- Outer side of a belt boom that feeds 203 mm balls into a turret. One a year.
- Datum: turret axis and floor; x forward, z up. The plate's inner face is 275 mm to the left of the axis.
- Lower shaft's bearing, 22.225 mm, pressed in at (-66, 302). Belt pull 480 N at stall.
- Head axle (-299, 635); head guard (-323, 635), (-267, 635); spacers (-284, 478), (-187, 497), (-167, 462): all M5.
- Idler, M5: adjustable 6 mm each way along 30° about (-121, 415).
- Feet, M5: z 296 at x -115, 16, 53. Ball ramp, M5: (16, 337), (53, 337).
- A 45 mm motor passes through at (134, 307) and slides 3 mm each way.
- Upward to z 690 near x 0 it also guides balls past a hood, whose back is 113 mm from the axis at z 600.
- As the turret turns, this guiding end passes a post that stands 354 mm from the axis.

A flat plate would leave 275 - 113 = 162 mm behind the hood, and the ball needs 203. So the upper part becomes an ear that folds outward by 27° along a slanting line. At hood height the passage is then about 220 mm.

Carried straight on, the ear would reach almost 400 mm from the axis and hit the post. After 120 mm it turns back by 24° and runs nearly upright, with its farthest corner 351 mm from the axis.

Two bends in one piece suggest 5052 sheet, laser-cut and folded, 3 mm thick with 4 mm inside radii.

The bearing seat is reamed to 22.21 mm after cutting, for a light press fit; a laser edge isn't round enough for that. Its chamfered mouths leave 2.2 mm of seat, which at the full 480 N bears only 480 / (22.2 x 2.2) = 10 MPa.

The idler has a slot with 12 mm of travel at 30°, which sets the belt's length. The motor's opening is 47 mm high and 6 mm longer, so that the motor can slide to tighten its own belt. The other M5 fixings get plain 5.5 mm holes. Six more of these, and a 3.4 mm hole at (2, 333), are spares.

The head guard's hole at (-323, 635) sets the plate's upper rear corner. With that corner at (-317, 655), the sloping end would pass 2.2 mm from the hole's centre, and the hole would break out through it by 0.5 mm. So the corner is at (-327, 655), which leaves 5.5 mm of metal beside the hole. The boom's inner side has the same hole and needs the same corner.

The model, in CadQuery:

```python
"""Outer boom plate. x is forward and y up, from the turret's axis and the floor; z points in toward the axis, from the plate's outer face."""

import math
import cadquery as cq

CLEAR = {3: 3.4, 4: 4.5, 5: 5.5, 6: 6.6}
LEAD_IN = 0.4
SMALL_SEAT = 22.21  # FR6ZZ with 3/8 inch hexagon bore
PG_D = 45
PLATE = 5
BASE_Z = 243
BASE_TOP = BASE_Z + PLATE
RING_H = 12
TURRET_PULLEY_T = 15
TURRET_Z, TURRET_T = BASE_TOP + RING_H + TURRET_PULLEY_T, 6
FLOOR = TURRET_Z + TURRET_T
BRACKET_HOLE = 15
BOOM_T = 3
BOOM_FOOT_Z = 277
BOOM_HEAD = [(-170, 496), (-246, 672), (-327, 655), (-338, 605), (-340, 481)]  # the third corner leaves 5.5 of metal beside the head guard's hole
EAR_FOLD, EAR = ((-165, 498), (-45, 388)), [(-50, 700), (5, 695), (15, 390)]
EAR_FLARE, EAR_KNEE, EAR_RETURN = 27, 120, 24  # the ear flares to open the ball's way past the hood, and turns back to pass inside the post
BOOM_BOLTS, BOOM_SPARE_HOLES = [(-284, 478), (-187, 497), (-167, 462)], [(-77, 366), (32, 324), (83, 323), (95, 323), (83, 286), (95, 286)]
BOOM_SMALL_HOLE = (2, 333)
IDLER, IDLER_TRAVEL, IDLER_WAY = (-121, 415), 12, 30  # holds the belt against the ball in the hopper, and sets its length from 961 to 966
OUTER_FOOT_XS = (-115, 16, 53)
GUIDE_BOLTS = [(16, 337), (53, 337)]
HEAD = (-299, 635)
HEAD_BOLTS = [(-323, 635), (-267, 635)]
KNEE = (-66, 302)
LOADER_MOTOR = (134, 307)
LOADER_TAKE_UP = 3


def polar(r, degrees, about=(0, 0)):
    return about[0] + r * math.cos(math.radians(degrees)), about[1] + r * math.sin(math.radians(degrees))


def bearing_to(a, b):
    return math.degrees(math.atan2(b[1] - a[1], b[0] - a[0]))


def bend(start, length, angle, radius, t):
    """A bend along the x axis of `start`, and where the flange's face lies after it."""
    height = t + radius if angle > 0 else -radius
    solid = (
        cq.Workplane("XZ")
        .rect(length, t, centered=False)
        .revolve(abs(angle), (0, height, 0), (angle, height, 0))
        .val()
        .moved(start)
    )
    folded = start * cq.Location((0, 0, height), (1, 0, 0), angle) * cq.Location((0, 0, -height))
    return solid, folded


def leaf(points, t, frame):
    """One flat face of a sheet metal piece."""
    return cq.Workplane("XY").polyline(points).close().extrude(t).val().moved(frame)


def along_edge(a, b, point):
    """A point's distance along the line a to b, and to the left of it."""
    return polar(math.dist(a, point), bearing_to(a, point) - bearing_to(a, b))


a, b = EAR_FOLD
foot = [(-143, BOOM_FOOT_Z), (177, BOOM_FOOT_Z), (177, 335), (122, 348), (5, 346), (-20, 348), (-55, 377)]
bolts = BOOM_BOLTS + HEAD_BOLTS + [HEAD] + BOOM_SPARE_HOLES + GUIDE_BOLTS + [(x, FLOOR + BRACKET_HOLE) for x in OUTER_FOOT_XS]
side = (
    cq.Workplane("XY")
    .polyline([*foot, b, a, *BOOM_HEAD])
    .close()
    .pushPoints(bolts)
    .circle(CLEAR[5] / 2)
    .pushPoints([IDLER])
    .slot2D(IDLER_TRAVEL + CLEAR[5], CLEAR[5], IDLER_WAY)
    .pushPoints([KNEE])
    .circle(SMALL_SEAT / 2)
    .pushPoints([BOOM_SMALL_HOLE])
    .circle(CLEAR[3] / 2)
    .pushPoints([LOADER_MOTOR])
    .slot2D(2 * LOADER_TAKE_UP + PG_D + 2, PG_D + 2)
    .extrude(BOOM_T)
)
# both mouths of the knee's bearing seat
side = side.edges(cq.selectors.RadiusNthSelector(2)).chamfer(LEAD_IN)

first, second, last = (along_edge(a, b, p) for p in EAR)
left, right = ((p[0] + (q[0] - p[0]) * (EAR_KNEE - p[1]) / (q[1] - p[1]), EAR_KNEE) for p, q in (((0, 0), first), (last, second)))

fold = cq.Location((*a, 0), (0, 0, 1), bearing_to(a, b))
flare, ear_frame = bend(fold, math.dist(a, b), -EAR_FLARE, BOOM_T + 1, BOOM_T)
ear = leaf([(0, 0), (math.dist(a, b), 0), last, right, left], BOOM_T, ear_frame)

knee = ear_frame * cq.Location((*left, 0))
turn, tip_frame = bend(knee, math.dist(left, right), EAR_RETURN, BOOM_T + 1, BOOM_T)
tip = leaf([(x - left[0], y - EAR_KNEE) for x, y in (left, right, second, first)], BOOM_T, tip_frame)

plate = side
for piece in (flare, ear, turn, tip):
    plate = plate.union(cq.Workplane(obj=piece))

result = plate
```
